- Job: guard the cables that rise through the hollow base joint of a palletizing robot, and keep the joint's grease away from them.
- Datum: top face of the turntable's deck, axis vertical. The deck is 24 mm thick, with a 90 mm bore. The tube is fixed there and turns with it.
- From 40 to 172 mm below the datum, a gear with a 100 mm bore spins round the tube.
- From 172 to 200 mm below, it passes a 91 mm bore. From 200 to 212 mm below sits a 90 x 110 x 12 lip seal. Both turn with the tube.
- Inside run cables of 18, 20, 20 and 34.5 mm. A rubber clamp insert for a 76 mm bore grips them from 43 to 73 mm above the datum.
- A plastic edge bush with a 16 mm spigot and an 88 mm flange goes into the lower end before the tube is fitted.
- Grease outside, dry cables inside. 200 a year.

The outside has to fit three things in a row: a seal, a spinning gear and a press seat. I turn it from thick-walled C45 tube and blacken it.

The lower length is 89.9 mm, so it slides through the deck's 90 mm bore and fills the 90 mm seal. It leaves 5 mm all round inside the gear. The 24 mm length in the deck measures 90.09 mm, and that is the press fit. Above it the tube steps out to 100 mm, and this shoulder lands on the deck and sets the height.

The bore is 76.2 mm throughout, to suit the clamp insert and the edge bush. That leaves a wall of nearly 7 mm below the deck. The tube ends 222 mm below the datum, 10 mm past the seal, and 78 mm above it, just over the clamp.

The lower end has to pass the seal without spoiling it. A plain 0.5 mm chamfer would leave an edge of 88.9 mm, while a free seal lip is commonly 1 to 2 mm narrower than its shaft, so the edge could catch and cut the lip as the tube is pressed down, and grease would then reach the cables. So this end has a lead-in 6 mm long that tapers to 85.3 mm, with its edges rounded to 1 mm; that still leaves nearly 4 mm of full diameter past the seal, and a wall of about 4.5 mm at the tip. The edge bush goes through the seal first, and its 88 mm flange would stand out past the tapered end and catch the lip in its turn, so I ask the bush's designer to turn the flange down to 85 mm.

CAD program (CadQuery, mm):

```python
"""Harness tube. Z points up; the deck's top face, the brief's datum, is at Z = 362 (DISH_FLOOR)."""

import cadquery as cq

EDGE = 0.5
CHAMBER_TOP = 338
DISH_FLOOR = 362
TUBE_D, TUBE_BORE, TUBE_FOOT, TUBE_TOP = 90, 76.2, 140, 440
LEAD_IN_D, LEAD_IN_L, LEAD_IN_R = 85.3, 6, 1  # the lower end's taper, which opens the seal's lip, and the rounding of its edges

RAMP = 2  # a ramp leads onto a seat that is only just larger

body_r = (TUBE_D - 0.1) / 2
seat_r = (TUBE_D + 0.09) / 2
head_r = (TUBE_D + 10) / 2
bore_r = TUBE_BORE / 2

# The half section of the turned piece, standing in the XZ plane
section = [
    (LEAD_IN_D / 2, TUBE_FOOT),
    (body_r, TUBE_FOOT + LEAD_IN_L),
    (body_r, CHAMBER_TOP - RAMP),
    (seat_r, CHAMBER_TOP),
    (seat_r, DISH_FLOOR),
    (head_r - EDGE, DISH_FLOOR),
    (head_r, DISH_FLOOR + EDGE),
    (head_r, TUBE_TOP - EDGE),
    (head_r - EDGE, TUBE_TOP),
    (bore_r + EDGE, TUBE_TOP),
    (bore_r, TUBE_TOP - EDGE),
    (bore_r, TUBE_FOOT + EDGE),
    (bore_r + EDGE, TUBE_FOOT),
]

piece = cq.Workplane("XZ").polyline(section).close().revolve(360, (0, 0, 0), (0, 1, 0))

# Round both edges of the lead-in taper
result = (
    piece.edges("%CIRCLE")
    .filter(lambda e: e.Center().z < TUBE_FOOT + LEAD_IN_L + 1 and e.radius() > LEAD_IN_D / 2 - 1)
    .fillet(LEAD_IN_R)
)
```
